- This link hangs a glass lifter from its hoist. An actuator swings it to shift the hanging point.
- Datum: its lower pivot, a 12 mm pin in flanged bushes of 16 mm outside diameter.
- Swing: 27° each way.
- Under the pivot stand two M8 nuts, centred 16.6 mm behind it and 13 mm to each side. Their tops are 16 mm below the datum, the bolt ends 14.5 mm.
- Top: a hanger with a round tail of 28.5 mm enters from above, on a 12 mm pin 175 mm above the datum. The tail reaches 58 mm below that pin.
- Actuator clamp: 54 mm high, centred 141 mm above the datum, with U-bolts for 35 mm square tube.
- Load: 3.3 kN, plumb, applied 218 mm above the datum.
- Indoors; 60 a year.

A 35 mm square tube suits the U-bolts, and a 3 mm wall leaves a 29 mm bore for the hanger's tail. It is S355, sawn to 203 mm, machined and zinc plated.

At 27° the load has a sideways part of 1.5 kN. At the clamp, 77 mm below the load, this makes 115 Nm. Even at the slots, where the tube is weaker, that would be about 50 MPa.

The slots, two of 28 × 13 mm in every wall, end below both the clamp and the tail, so neither bears on a cut edge.

The foot ends 13 mm below the pivot and has 8 mm cut off its front and rear corners. Uncut, the rear corner would dip more than 19 mm at full swing and strike the nuts. Cutting both lets the tube go in either way round.

Both bores are reamed, the lower for the press fit of its bushes and the upper for a close fit on its pin. The link does not rattle when the actuator reverses, because the lifter's weight keeps each pin pulled against the same side of its bore.

CAD program (FreeCAD, mm):

```python
"""Upright."""

import FreeCAD as App
import Part
from FreeCAD import Vector

X = Vector(1, 0, 0)
Y = Vector(0, 1, 0)
Z = Vector(0, 0, 1)
SIDES = (-1, 1)
ARM = (35, 2, 3.5)
ARM_HALF = ARM[0] / 2
PIN_D = 12
UPRIGHT, UPRIGHT_FOOT, UPRIGHT_HEAD, UPRIGHT_ARM = (35, 3, 4.5), 13, 15, 175
UPRIGHT_SLOTS, UPRIGHT_SLOT = (58, 98), (28, 13)
UPRIGHT_CORNER = 8  # cut off the foot, so that it swings clear of the M8 nuts under the pivot
PIVOT_BUSH_D = 16


def rounded_bar(side, radius, z0, z1):
    bar = Part.makeBox(side, side, z1 - z0, Vector(-side / 2, -side / 2, z0))
    upright_edges = [e for e in bar.Edges if abs(e.Vertexes[0].Z - e.Vertexes[1].Z) > 1]
    return bar.makeFillet(radius, upright_edges)


def tube(section, z0, z1):
    side, wall, radius = section
    outer = rounded_bar(side, radius, z0, z1)
    return outer.cut(rounded_bar(side - 2 * wall, radius - wall, z0, z1))


def slot(length, width, z):
    """An upright slot through both walls along y."""
    r = width / 2
    h = length / 2 - r
    y = -ARM[0]
    a, b = Vector(-r, y, z - h), Vector(r, y, z - h)
    c, d = Vector(r, y, z + h), Vector(-r, y, z + h)
    outline = Part.Wire([
        Part.Arc(a, Vector(0, y, z - h - r), b).toShape(),
        Part.LineSegment(b, c).toShape(),
        Part.Arc(c, Vector(0, y, z + h + r), d).toShape(),
        Part.LineSegment(d, a).toShape(),
    ])
    return Part.Face(outline).extrude(Y * (2 * ARM[0]))


part = tube(UPRIGHT, -UPRIGHT_FOOT, UPRIGHT_ARM + UPRIGHT_HEAD)

for side in SIDES:
    y, z = side * ARM_HALF, -UPRIGHT_FOOT
    corner = Part.makePolygon([
        Vector(-ARM[0], y + UPRIGHT_CORNER, z),
        Vector(-ARM[0], y, z + UPRIGHT_CORNER),
        Vector(-ARM[0], y - UPRIGHT_CORNER, z),
        Vector(-ARM[0], y, z - UPRIGHT_CORNER),
        Vector(-ARM[0], y + UPRIGHT_CORNER, z),
    ])
    part = part.cut(Part.Face(corner).extrude(X * (2 * ARM[0])))

part = part.cut(Part.makeCylinder(PIVOT_BUSH_D / 2, 2 * ARM[0], Vector(-ARM[0], 0, 0), X))
part = part.cut(Part.makeCylinder(PIN_D / 2, 2 * ARM[0], Vector(-ARM[0], 0, UPRIGHT_ARM), X))

for angle in (0, 90):
    for z in UPRIGHT_SLOTS:
        part = part.cut(slot(*UPRIGHT_SLOT, z).rotated(Vector(0, 0, 0), Z, angle))

result = part.removeSplitter()
Part.show(result)
```
